The upper half of a drone camera's case has to shed rain and about 5 W of heat and turn with the tilt drive. With x along the lens and z = 0 where it meets the lower half, in mm: the tilt axis runs along y at x 7; a 33 drive flange sits from y -44.5 to -41, with a 31 rotor turning beyond it to y -61; an 11 rubber-sleeved bearing sits at y 38 to 42. M2.5 screws enter the lower half at (-44, ±22), the face frame's M2 screws enter at x 48, y ±37, z 16, and the camera cores reach up to z 23 and out to y ±33; the fork's inner faces stand at y -61.5 and 44, the first with a stop lug that reaches in to y -60 at x -12 to -9, z 0 to 4 when the camera is level, and its crossbar, with its screw heads, stands 70 behind the tilt axis through a tilt from -120 to +30 degrees. Yearly need: 20,000.

Metal carries the heat out and holds the drive in line, and 20,000 a year pays for a die-casting tool. The shell is A380 with 1.4 mm walls and a 3.5 mm front frame for the face's screws. Holes are tapped afterwards. The joints with the lower half and the face close on a bead of sealant. The M2 holes run right through the frame into the case, and rain would follow bare threads, so their screws go in with the bead's sealant on them. An anaerobic thread sealant could crack the face, which is PC-ABS. The heads of the M2.5 screws stand in open wells that catch rain, so each needs a sealing ring under it.

Without its hub and ribs it is 106 mm long, 84 mm wide and 34 mm high. A square upper back edge would swing at √(65² + 34²) = 73 mm and strike the fork's crossbar. The top therefore slopes in by 14 mm at the back, which keeps the sweep to about 68 mm.

Half a hub, 36 mm across, closes round the drive. Its groove leaves 0.12 mm round the flange for glue, and a raised arc on its end serves as a tilt stop. In a 1.4 mm wall the lip on the groove's inner side would be only 0.3 mm thick at the split, too thin to cast. Behind the hub the side wall therefore grows inward to 2.2 mm, from the split up to the roof's slope, which makes the lip 1.1 mm. The bearing's seat is 10.8 mm, so it squeezes the rubber. Nine ribs, 2 mm high, add cooling surface on top.

The model, in CadQuery:

```python
"""Camera upper shell. Upper (1) or lower (-1) half; together they close round the tilt drive and the idler bearing."""

from math import radians, tan
import cadquery as cq

BALANCE_X = 7
TILT_RIM_END = 9.2
TILT_DRIVE = -43
DRIVE_L = 18
HUB_R = 18
CARRIER_R = 16.5
ROTOR_R = 15.5
FLANGE_Z = 1.5
BOND = 0.12
IDLER_SEAT = 11
CAMERA_HALF = 42
CAMERA_H = 34
CAMERA_BACK = -58
CAMERA_FACE = 48
CAMERA_BOLTS = [(-44, 22), (-44, -22)]
BEZEL_BOLTS = [(s * 37, 16) for s in (1, -1)]


def slope(angle):
    return tan(radians(angle))


def block(w, h, x, y, z0, z1, draft):
    """A rectangular body from z0 to z1 that narrows toward z1 by the draft angle."""
    inset = abs(z1 - z0) * slope(draft)
    return (
        cq.Workplane("XY", origin=(x, y, z0))
        .rect(w, h)
        .workplane(offset=z1 - z0)
        .rect(w - 2 * inset, h - 2 * inset)
        .loft(ruled=True)
    )


def pegs(spots, d, z0, z1, draft):
    """Round bosses or holes, d across at z0, narrowing down toward z1."""
    depth = z0 - z1
    peg = cq.Solid.makeCone(
        d / 2, d / 2 - depth * slope(draft), depth, cq.Vector(0, 0, z0), cq.Vector(0, 0, -1)
    )
    return cq.Workplane("XY").pushPoints(spots).eachpoint(lambda loc: peg.moved(loc))


# local x is the radius, local y the height along the tilt axis, away from the camera
TILT_ON = cq.Plane(origin=(BALANCE_X, TILT_DRIVE, 0), xDir=(0, 0, -1), normal=(-1, 0, 0))


def turned(profile):
    """A body of revolution about the tilt axis from corners (radius, height)."""
    return cq.Workplane(TILT_ON).polyline(profile).close().revolve(360, (0, 0, 0), (0, 1, 0))


def drive_bore(back):
    """The room round a drive, with the groove that its carrier is bonded in."""
    r = ROTOR_R + 0.5
    return turned([
        (0, back - 0.5),
        (r, back),
        (r, -2.15),
        (CARRIER_R + BOND, -2.1),
        (CARRIER_R + BOND, FLANGE_Z + 0.1),
        (r, FLANGE_Z + 0.15),
        (r, DRIVE_L),
        (0, DRIVE_L),
    ])


def stop_rim(end):
    """A raised arc on the end of a hub; the fork's lug meets its two ends, one on each half of the case."""
    rim = turned([
        (ROTOR_R, DRIVE_L - 2),
        (HUB_R, DRIVE_L - 2),
        (HUB_R, DRIVE_L - 0.15),
        (ROTOR_R, DRIVE_L - 0.05),
    ])
    sector = (
        cq.Workplane("XZ", origin=(BALANCE_X, TILT_DRIVE, 0))
        .polyline([(20, 0), (20, 20), (0.2 - end, 20), (-0.5 - end, 0)])
        .close()
        .extrude(DRIVE_L + 1)
    )
    return rim.intersect(sector)


def camera_section(z, front, side, back):
    """The camera's outline at height z, with its front, sides and back moved in."""
    x0, x1 = CAMERA_BACK + back, CAMERA_FACE - front
    y, r = CAMERA_HALF - side, 18 - side
    return (
        cq.Workplane("XY", origin=(0, 0, z))
        .moveTo(x1, -y)
        .lineTo(x1, y)
        .lineTo(x0 + r, y)
        .tangentArcPoint((x0, y - r), relative=False)
        .lineTo(x0, r - y)
        .tangentArcPoint((x0 + r, -y), relative=False)
        .close()
        .val()
    )


def camera_form(wall):
    levels = [
        (0, 0, 0),
        (22 - wall / 3, 0.5, 0.5),
        (29 - wall / 2, 2.2, 6),
        (CAMERA_H - wall, 6.5 - wall / 2, 14 - wall / 2),
    ]
    sections = [
        camera_section(z, 3.5 + z * slope(1) if wall else 0, wall + a, wall + b)
        for z, a, b in levels
    ]
    return cq.Workplane(obj=cq.Solid.makeLoft(sections, True))


# outer form with the drive's hub, cut off at the parting plane
hub = turned([(0, -2), (HUB_R, -2), (HUB_R, DRIVE_L - 1.5), (0, DRIVE_L - 0.8)])
body = (
    camera_form(0)
    .union(hub)
    .union(stop_rim(TILT_RIM_END))
    .cut(cq.Workplane("XY", origin=(0, 0, -25)).box(200, 200, 50))
    .cut(camera_form(1.4))
)

# front opening
opening = (
    cq.Sketch()
    .polygon([(34, 0), (33, 26), (-33, 26), (-34, 0), (34, 0)])
    .vertices(">Y")
    .fillet(4)
)
body = body.cut(
    cq.Workplane("YZ", origin=(CAMERA_FACE - 5, 0, 0)).placeSketch(opening).extrude(5)
)

# bosses
inside = (
    block(16, 4.6, BALANCE_X, CAMERA_HALF - 2.5, CAMERA_H, 0, 1.2)
    # thickens the wall behind the hub, for the groove's lip
    .union(block(2 * HUB_R + 2, 4, BALANCE_X, 0.9 - CAMERA_HALF, CAMERA_H, 0, 1.2))
    .union(pegs(CAMERA_BOLTS, 9.4, CAMERA_H, 0, 1))
    .intersect(camera_form(0.7))
)
body = body.union(inside)

# drive bore and idler seat
body = body.cut(drive_bore(-4)).cut(
    cq.Workplane("XZ", origin=(BALANCE_X, CAMERA_HALF, 0))
    .circle((IDLER_SEAT - 0.2) / 2)
    .extrude(6)
)

# ribs on the top
rib_inset = 2.2 * slope(4)
rib_foot = cq.Sketch().rect(40, 2).vertices().fillet(0.8)
rib_top = (
    cq.Sketch()
    .rect(40 - 2 * rib_inset, 2 - 2 * rib_inset)
    .vertices()
    .fillet(0.8 - rib_inset)
)
rib = (
    cq.Workplane("XY")
    .placeSketch(rib_foot, rib_top.moved(cq.Location(cq.Vector(0, 0, 2.2))))
    .loft(ruled=True)
)
for y in range(-28, 29, 7):
    body = body.union(rib.translate((-12, y, CAMERA_H - 0.2)))

# screw holes
body = body.cut(pegs(CAMERA_BOLTS, 6.4, CAMERA_H, 2, 1))
body = body.cut(pegs(CAMERA_BOLTS, 3, 2, 0, 2))

# M2 bezel threads, right through the frame: sealant on the threads
body = body.cut(
    cq.Workplane("YZ", origin=(CAMERA_FACE, 0, 0))
    .pushPoints(BEZEL_BOLTS)
    .circle(2 / 2)
    .extrude(-5)
)

result = body
```
